When a car is charging, a small gear motor moves a bolt by 7 mm to lock the plug. This part sits on the motor's shaft and drives the rack on the bolt.

- Rack: module 0.8, 20° pressure angle, pitch line 6.8 mm from the shaft's axis. Total backlash is 0.16 mm; the rack's teeth already give half.
- Shaft: 3 mm, with a flat 1 mm from its centre.
- Distances along the shaft, from the motor's mounting plate: the rack spans 0.2 to 5.8 mm; two screw heads, within 6 mm of the axis, reach 1.6 mm; the shaft ends at 7.5 mm; a fixed post faces it at 7.9 mm.
- Torque: 0.09 N m rated, up to 0.19 N m when the bolt meets its stops.
- 14,600 strokes in ten years, at −25 to +64 °C inside the housing.
- Yearly number: 20,000.

The rack and the shaft's distance settle the gear: 2 × 6.8 / 0.8 = 17 teeth. What remains is its width, its hold on the shaft and a cheap way to make 20,000 a year.

I press it from steel powder and sinter it. It is a plain gear without a hub, so the tool needs only one level, and the teeth and D bore come out of the press together.

- **Width:** 5 mm, placed from 2.2 to 7.2 mm. That clears the screw heads by 0.6 mm and the post by 0.7 mm, and 3.6 mm of it meshes with the rack.
- **Teeth:** 0.08 mm thinner than nominal, their half of the backlash. At the stops they see 0.19 N m / 6.8 mm = 28 N. With a form factor of 0.30, 28 / (3.6 × 0.8 × 0.30) = 32 MPa, which is low for sintered steel.
- **Bore:** 3.04 mm with a flat. The flat carries the torque, and retaining compound takes up the play.

CAD program (CadQuery, mm):

```python
"""Lock pinion.

z = 0 is the end that faces the motor, 2.2 mm from the motor's mounting plate; z points away from the motor.
"""

from math import acos, cos, pi, radians, sin, sqrt, tan
import cadquery as cq

MODULE, TEETH, BACKLASH, PINION_T = 0.8, 17, 0.16, 5
PITCH_R = MODULE * TEETH / 2


def dee(radius, flat):
    """A circle with a flat at the top."""
    x = sqrt(radius**2 - flat**2)
    return cq.Workplane("XY").moveTo(-x, flat).threePointArc((0, -radius), (x, flat)).close()


base, root, tip = PITCH_R * cos(radians(20)), PITCH_R - 1.25 * MODULE, PITCH_R + MODULE
involute = lambda r: tan(acos(base / r)) - acos(base / r)
half = lambda r: (pi * MODULE - BACKLASH) / (4 * PITCH_R) + involute(PITCH_R) - involute(max(r, base))
flank = lambda r, s: (-r * cos(half(r)), s * r * sin(half(r)))
foot = root - MODULE  # sinks the tooth into the root cylinder
tooth = (
    cq.Workplane("XY")
    .moveTo(*flank(foot, -1))
    .lineTo(*flank(base, -1))
    .threePointArc(flank(PITCH_R, -1), flank(tip, -1))
    .lineTo(*flank(tip, 1))
    .threePointArc(flank(PITCH_R, 1), flank(base, 1))
    .lineTo(*flank(foot, 1))
    .close()
    .extrude(PINION_T)
)

pinion = cq.Workplane("XY").circle(root).extrude(PINION_T)
for i in range(TEETH):
    pinion = pinion.union(tooth.rotate((0, 0, 0), (0, 0, 1), i * 360 / TEETH))
pinion = pinion.cut(dee(1.52, 1.02).extrude(PINION_T))  # for the motor's D shaft, whose flat drives it

result = pinion
```
